A sloping tail panel is built as two halves bonded round a spar; this is the half facing inward. Datum: x down the panel from the apex, y aft from the wing's leading edge, z from the joint face, mm.

- Ends: an apex rib at x 30, a root fitting at x 858.
- Leading edge: y 1357 to 1122. Hinge line: from y 1430 at x 0, swept forward by 7°. Half thickness there 4.5; at its greatest 6.5 at the apex end, 10.3 at the root.
- Spar: 8 across, centred on the joint face, from (12, 1387) to (873, 1166).
- A servo frame, 64 × 59, passes through, 785 to 849 along the hinge line and 69 to 128 ahead of it.
- Two thin leads run from it to the root at y 1229.
- Air load 400 Pa; crews press on it with their thumbs.
- As light as possible; 50 a year.

Every gram here sits far behind the wing, so I take foam and hollow it. Dense foam, sealed with paint, gives a surface that needs no separate skin.

The flat joint face lets one set-up rout everything inside: half of an 8.2 mm spar channel, a lead channel 6.35 mm wide and 3 mm deep, and the pockets. The servo's opening goes right through, with 0.2 mm round the frame.

Pockets leave about 2.3 mm of foam at the least as the outer surface. They are no more than 28 mm wide along the chord, with 2 mm walls between rows, so that surface can bear a thumb. Ribs 4 mm wide cross the panel every 98 to 120 mm. The nose stays solid for 12 mm, where knocks land, and nearly 3 mm of foam stays beside the spar for its bond. Pocket corners have a 3.5 mm radius to suit the cutter.

CAD program (CadQuery, mm):

```python
"""Left inner tail core."""

from math import ceil, hypot, radians, sqrt, tan
import cadquery as cq

GLUE = 0.1  # bond line
BOOM_X, BOOM_Z = 710, 360
HINGE_GAP = 0.8
APEX_Z = 889
TAIL_LENGTH = hypot(APEX_Z - BOOM_Z, BOOM_X)
TAIL_NOSE = (1366, 1114)  # leading edge at the apex and at the boom
TAIL_HALF = (6.2, 10.8)  # half thickness at the apex and at the boom
TAIL_HINGE_Y, TAIL_SWEEP, TAIL_HINGE_HALF = 1430, 7, 4.5
FLAP_TAPER = 3.7
TAIL_CORE = (30, 858)
TAIL_SPAR = ((12, 1387), (873, 1166))
TAIL_SPAR_D = 8
TAIL_HORN_X = 798  # along the hinge
TAIL_BAY_Z = -10.3
TAIL_RIBS, TAIL_RIB_WIDTH = (50, 170, 290, 410, 530, 645, 755, 853), 4  # between the pockets in the cores
TAIL_SKIN, TAIL_POCKET, TAIL_POCKET_WALL, TAIL_POCKET_R, TAIL_NOSE_SOLID = 2.4, 28, 2, 3.5, 11  # the pockets are narrow enough for the skin to bear a thumb
TAIL_DUCT_D = 6
SERVO_Z = 7
SERVO_ARM = 12
SERVO_LEAD_Y = -8
BAY = (-13, 51, -36, 23)  # the frame's flange
BAY_HEIGHT = 13.5
HORN_PIN = (-2.5, -7)
ROD_LENGTH = 96


def tand(angle):
    return tan(radians(angle))


def between(a, b, part):
    return a + (b - a) * part


def spot(place, *point):
    return cq.Vector(*(place * cq.Location(point)).toTuple()[0])


def bay_place(horn):
    """The servo bay that a pushrod reaches from a horn's pin (y, z above the bay's skin): y of the servo's axis."""
    return horn[0] - sqrt(ROD_LENGTH ** 2 - (horn[1] - SERVO_Z + SERVO_ARM) ** 2)


TAIL_HINGE = cq.Location((0, TAIL_HINGE_Y, 0), (0, 0, 1), -TAIL_SWEEP)  # X along the hinge


def tail_poles(x):
    """The Bezier curve of half a section of the fixed part, as (y, z)."""
    nose, half = (between(*pair, x / TAIL_LENGTH) for pair in (TAIL_NOSE, TAIL_HALF))
    chord = TAIL_HINGE_Y - x * tand(TAIL_SWEEP) - nose
    return [(nose, 0), (nose, 0.8 * half), (nose + 0.25 * chord, 1.35 * half), (nose + 0.6 * chord, TAIL_HINGE_HALF + 0.4 * chord * tand(FLAP_TAPER)), (nose + chord, TAIL_HINGE_HALF)]


def tail_body(start, end, face):
    """The fixed part between two stations; face: 1 the outer half, -1 the inner half."""
    body = cq.Workplane("YZ")
    for x, offset in ((start, start), (end, end - start)):
        poles = [(y, face * z) for y, z in tail_poles(x)]
        body = (
            body.workplane(offset=offset)
            .moveTo(*poles[0])
            .bezier(poles)
            .lineTo(poles[-1][0], 0)
            .close()
        )
    return body.loft(ruled=True)


FLAP_HORN = (
    cq.Location((TAIL_HORN_X, HINGE_GAP + 5.5, 6.3 * tand(FLAP_TAPER) - TAIL_HINGE_HALF), (1, 0, 0), FLAP_TAPER)
    * cq.Location((0, 0, -GLUE))
)
FLAP_PIN = spot(FLAP_HORN, 0, *HORN_PIN)
TAIL_BAY = TAIL_HINGE * cq.Location((TAIL_HORN_X, bay_place((FLAP_PIN.y, FLAP_PIN.z - TAIL_BAY_Z)), TAIL_BAY_Z))
BAY_POCKET = (BAY[0] - 0.2, BAY[1] + 0.2, BAY[2] - 0.2, BAY[3] + 0.2, 4.2)
DUCT_START = spot(TAIL_BAY, BAY[1] - 8, SERVO_LEAD_Y, 0)
TAIL_DUCT = ((DUCT_START.x, DUCT_START.y), (TAIL_CORE[1] + 10, DUCT_START.y))


def tail_half(x, y):
    """Half of the thickness at a point."""
    curve = cq.Edge.makeBezier([cq.Vector(*pole) for pole in tail_poles(x)])
    return min((curve.positionAt(k / 100) for k in range(101)), key=lambda p: abs(p.x - y)).y


def tail_pockets():
    """As many rows as it takes ahead of the spar and behind it, each pocket's corners with its depth from the joint face."""
    (x0, y0), (x1, y1) = TAIL_SPAR
    spar = lambda x, by: between(y0, y1, (x - x0) / (x1 - x0)) + by * (TAIL_SPAR_D / 2 + TAIL_POCKET_WALL)
    behind_bay, pockets, gap = spot(TAIL_BAY, BAY_POCKET[0], BAY_POCKET[3], 0).y + TAIL_RIB_WIDTH, [], TAIL_POCKET_WALL / 2
    for near, far in zip(TAIL_RIBS, TAIL_RIBS[1:]):
        ends = (near + TAIL_RIB_WIDTH / 2, far - TAIL_RIB_WIDTH / 2)
        ahead = [(tail_poles(x)[0][0] + TAIL_NOSE_SOLID, spar(x, -1)) for x in ends]
        behind = [(behind_bay if far == TAIL_RIBS[-1] else spar(x, 1), tail_poles(x)[-1][0] - TAIL_RIB_WIDTH) for x in ends]
        for field in (ahead, behind)[near == TAIL_RIBS[0]:]:
            rows = ceil(max(rear - front for front, rear in field) / (TAIL_POCKET + TAIL_POCKET_WALL))
            for row in range(rows):
                corners = [(ends[end], between(*field[end], (row + edge) / rows) + gap * (1 - 2 * edge)) for end, edge in ((0, 0), (1, 0), (1, 1), (0, 1))]
                pockets.append((corners, round(min(tail_half(*corner) for corner in corners) - TAIL_SKIN, 1)))
    return pockets


core = tail_body(*TAIL_CORE, -1)

spar_start, spar_end = (cq.Vector(*point, 0) for point in TAIL_SPAR)
spar_line = spar_end - spar_start
core = core.cut(
    cq.Workplane(cq.Plane(origin=spar_start, xDir=(0, 0, 1), normal=spar_line))
    .circle(TAIL_SPAR_D / 2 + GLUE)
    .extrude(spar_line.Length)
)

left, right, front, rear, radius = BAY_POCKET
core = core.cut(
    cq.Workplane(cq.Plane(TAIL_BAY))
    .workplane(offset=BAY_HEIGHT + GLUE)
    .center((left + right) / 2, (front + rear) / 2)
    .rect(right - left, rear - front)
    .extrude(-2 * BAY_HEIGHT)
    .edges("|Z")
    .fillet(radius)
)

(duct_x0, duct_y), (duct_x1, _) = TAIL_DUCT
core = core.cut(
    cq.Workplane("XY")
    .center((duct_x0 + duct_x1) / 2, duct_y)
    .slot2D(duct_x1 - duct_x0 + 6.35, 6.35)
    .extrude(TAIL_DUCT_D / 2, both=True)
)

for corners, depth in tail_pockets():
    core = core.cut(
        cq.Workplane("XY")
        .polyline(corners)
        .close()
        .extrude(depth, both=True)
        .edges("|Z")
        .fillet(TAIL_POCKET_R)
    )

result = core
```
